A tow tractor couples to its trailers by a vertical pin that drops through the drawbar's eye. All heights are from the floor.

- Two fixed plates guide it, each with a 25 mm hole: one from 156 to 171 mm, the other from 235 to 250 mm. The eye lies between them and is made for a 25 mm pin.
- Pull: 3,300 N, horizontal, midway between the plates, with jerks and rubbing.
- When down, the pin must cover a sensor's line of sight at 142 mm.
- It is lifted by 100 mm, and must then leave the gap between the plates free.
- A sleeve of 25 mm bore lifts it by a 6 mm cross dowel, which lies at 286 mm when the pin is down.
- A spring of 23 mm outside diameter bears on its top end and pushes it down, with 55 N at most, the pin's weight included.
- It must find the eye without help.

The yearly number is 150.

The heights set the length. Lifted by 100 mm, the tip must clear 235 mm, so when down it lies at 136 mm. That also covers the sensor's line by 6 mm. With 10 mm above the dowel's centre, the pin is 160 mm long.

Its diameter is 24.7 mm, which leaves 0.3 mm of play in the plates. The pull bends it over 79 mm between the plates' middles: 3,300 × 79 / 4 = 65 Nm, or 44 MPa. Strength is ample; wear matters more. I therefore turn it from 42CrMo4 and induction-harden it where the drawbar rubs. The end with the dowel stays soft, so its 6 mm hole can be drilled and reamed.

The tip tapers to 21 mm over 3 mm and finds an eye that lies slightly off. Zinc plating keeps rust out of the guides. Its bath puts hydrogen into the hardened steel, which could then crack under the jerks, so the pin must be baked at about 200 °C for eight hours, starting within four hours of plating.

CAD program (build123d, mm):

```python
"""Hitch pin. z = 0 is its tip, which lies 136 above the floor when the pin is down."""

from build123d import *

HITCH_Z = 203
JAW_GAP = 64
PIN_D = 25
PIN_LIFT = 100
PIN_Z = HITCH_Z + JAW_GAP / 2 + 1 - PIN_LIFT
PIN_L = 160
PIN_PROFILE = [(PIN_D / 2 - 2, 0), (PIN_D / 2 - 0.15, 3), (PIN_D / 2 - 0.15, PIN_L - 1), (PIN_D / 2 - 1.15, PIN_L)]
HITCH_DOWEL = 6
PIN_SPRING_FITTED = 150
PIN_TOP, ROD_EYE = PIN_Z + PIN_L, 24
ROD_Z = PIN_TOP + PIN_SPRING_FITTED
DOWEL_Z = PIN_TOP - 10, ROD_Z + ROD_EYE / 2  # in the pin's unhardened end and in the sleeve


def outline(points, radius=0):
    """A polygon, its corners rounded."""
    area = sum(a[0] * b[1] - a[1] * b[0] for a, b in zip(points, points[1:] + points[:1]))
    with BuildSketch() as sketch:
        Polygon(*(points if area > 0 else points[::-1]), align=None)
        if radius:
            fillet(sketch.vertices(), radius)
    return sketch.sketch


def rods(spots, d, start, end, plane=Plane.XY):
    """Cylinders square to a plane: holes when subtracted, bosses when added."""
    low = min(start, end)
    return [Solid.make_cylinder(d / 2, abs(end - start), Plane(plane.from_local_coords((u, v, low)), plane.x_dir, plane.z_dir)) for u, v in spots]


def drill(spots, d, start, end, plane=Plane.XY):
    add(rods(spots, d, start, end, plane), mode=Mode.SUBTRACT)


def spun(points, radius=0):
    """A body of revolution about Z from (r, z) corners; those off the axis are rounded."""
    with BuildPart() as part:
        with BuildSketch(Plane.XZ) as section:
            add(outline(points))
            if radius:
                fillet([v for v in section.vertices() if v.X > 0.01], radius)
        revolve(axis=Axis.Z)
    return part.part


with BuildPart() as part:
    add(spun([(0, 0), *PIN_PROFILE, (0, PIN_L)]))
    drill([(0, DOWEL_Z[0] - PIN_Z)], HITCH_DOWEL, -PIN_D, PIN_D, Plane.YZ)

result = part.part
```
